A hardened one-start worm closes the two jaws of a robot's fine gripper. It lies between two of these wheels, and each turns one jaw's shaft.

- Worm: module 1.5, pitch diameter 12 mm, right-hand, 19.5 mm from each shaft.
- Shaft: 10 mm, with two ground flats 7.0 mm apart. With the jaws shut, the flats of both shafts lie square to the worm.
- Slot for the wheel: 12 mm wide.
- Torque: up to 7 N m on each wheel, both ways, over a swing of 27 degrees.
- The thread stands half a pitch further along on one side of the worm than on the other. One part number must still fit both sides.
- Lubrication is a dry film. We build 200 wheels a year.

The centre distance fixes the wheel: 2 x 19.5 - 12 = 27 mm pitch diameter, or 18 teeth. Against a hardened steel worm with little lubricant I choose phosphor bronze, which slides well and wears before the worm does.

7 N m is 520 N at the teeth. The rim is 10 mm wide and throated, so the teeth wrap round the worm and share this over a longer patch than a plain helical wheel, which would touch it at a point. Hubs 20 mm across bring the width to 11.6 mm, which leaves 0.4 mm in the slot.

The bore is broached with two flats 7.04 mm apart, for little backlash on the shaft. They bear with 6 x 7,000 / (11.6 x 7.14²) = 71 MPa.

The flats stand a quarter of a tooth, 5 degrees, off the teeth. On one side of the worm this shifts the teeth forward, on the other backward. Together that is the half pitch, so one wheel serves both sides, as long as both lie the same way up. One turned over would set its jaw 10 degrees off, and without a mark the two faces would look alike. So the hub's face at +z has a drilled dot, 1 mm across and 0.3 mm deep, and both wheels go in with their dots facing the same way.

The model, in CadQuery:

```python
"""Small jaw wheel."""

from math import acos, atan, cos, degrees, pi, radians, sin, tan
import cadquery as cq

THROAT = 1.5  # a wheel's throat, in pitch radii of its worm; the surplus keeps the load off the teeth's ends
JAW_WORM_D = 12
PALM_SLOT = 12
JAW_M = 1.5
JAW_SHAFT_D = 10
JAW_FLAT = 3.5
SMALL_TEETH = 18
SIDES = (-1, 1)
EASE = 0.3


def polar(r, angle):
    return r * cos(radians(angle)), r * sin(radians(angle))


def half_tooth(module, teeth, r, shift=0, thin=0.1):
    """Half the angle that an involute tooth of 20 degrees takes at the radius r; thin is its share of the backlash, in modules."""
    pitch = module * teeth / 2
    base = pitch * cos(radians(20))
    involute = lambda r: tan(acos(base / r)) - acos(base / r)
    return degrees((pi / 2 - thin + 2 * shift * tan(radians(20))) / teeth + involute(pitch) - involute(max(r, base)))


def lead_angle(module, worm_d):
    return degrees(atan(module / worm_d))


def throat_rise(worm_d, z):
    """How much further out a worm wheel's flanks stand at z from its middle."""
    return z**2 / (THROAT * worm_d)


def throated_gap(module, teeth, worm_d, outside, face):
    """A gap whose flanks wrap round the worm and follow its lead; a tooth stands on +x."""
    pitch, across, sections = module * teeth / 2, module / cos(radians(lead_angle(module, worm_d))), []
    for z in (k * (face + 0.6) / 6 for k in range(-3, 4)):
        rise, middle = throat_rise(worm_d, z), 180 / teeth + degrees(z * module / worm_d / pitch)
        root = pitch - 1.25 * module + 0.12 * rise**2 / module  # it runs almost straight under the hollow flanks
        radii = [root + k * (outside / 2 + 0.6 - root) / 5 for k in range(6)]
        shift = (pitch + rise) / across - teeth / 2
        left, right = (
            [cq.Vector(*polar(r, middle + s * (180 / teeth - half_tooth(across, teeth, r, shift))), z) for r in radii]
            for s in SIDES
        )
        sections.append(
            cq.Wire.assembleEdges(
                [
                    cq.Edge.makeSpline(left),
                    cq.Edge.makeLine(left[-1], right[-1]),
                    cq.Edge.makeSpline(right[::-1]),
                    cq.Edge.makeLine(right[0], left[0]),
                ]
            )
        )
    return cq.Solid.makeLoft(sections)


JAW_WHEEL_W, JAW_FACE = PALM_SLOT - 0.4, 10

teeth = SMALL_TEETH
throat_d = JAW_M * (teeth + 2)
outside = throat_d + 0.7

# The blank's upper half, as (radius, z), from the throat to the bore
half = [
    (round(min(throat_d + 2 * throat_rise(JAW_WORM_D, z), outside), 1) / 2, z)
    for z in (JAW_FACE / 8, JAW_FACE / 4)
] + [
    (outside / 2, JAW_FACE / 2 - EASE),
    (outside / 2 - EASE, JAW_FACE / 2),
    (10, JAW_FACE / 2),
    (10, JAW_WHEEL_W / 2),
    (JAW_FLAT + EASE, JAW_WHEEL_W / 2),
    (JAW_FLAT, JAW_WHEEL_W / 2 - EASE),
]
profile = [(r, -z) for r, z in half[::-1]] + [(throat_d / 2, 0)] + half
wheel = cq.Workplane("XZ").polyline(profile).close().revolve(360, (0, 0, 0), (0, 1, 0))

gap = throated_gap(JAW_M, teeth, JAW_WORM_D, outside, JAW_FACE)
gaps = [gap.rotate(cq.Vector(0, 0, 0), cq.Vector(0, 0, 1), k * 360 / teeth) for k in range(teeth)]
wheel = wheel.cut(cq.Workplane("XY").newObject(gaps))

# A bore with two flats
bore = (
    cq.Workplane("XY")
    .circle(JAW_SHAFT_D / 2)
    .extrude(JAW_WHEEL_W, both=True)
    .intersect(cq.Workplane("XY").box(2 * (JAW_FLAT + 0.02), 2 * JAW_SHAFT_D, 4 * JAW_WHEEL_W))
    .rotate((0, 0, 0), (0, 0, 1), -90 / teeth)
)
wheel = wheel.cut(bore)

# a dot, 0.3 deep, that faces the same way on both wheels
dot = cq.Workplane("XY", origin=(7.5, 0, JAW_WHEEL_W / 2)).circle(0.5).extrude(0.3, both=True)

result = wheel.cut(dot)
```
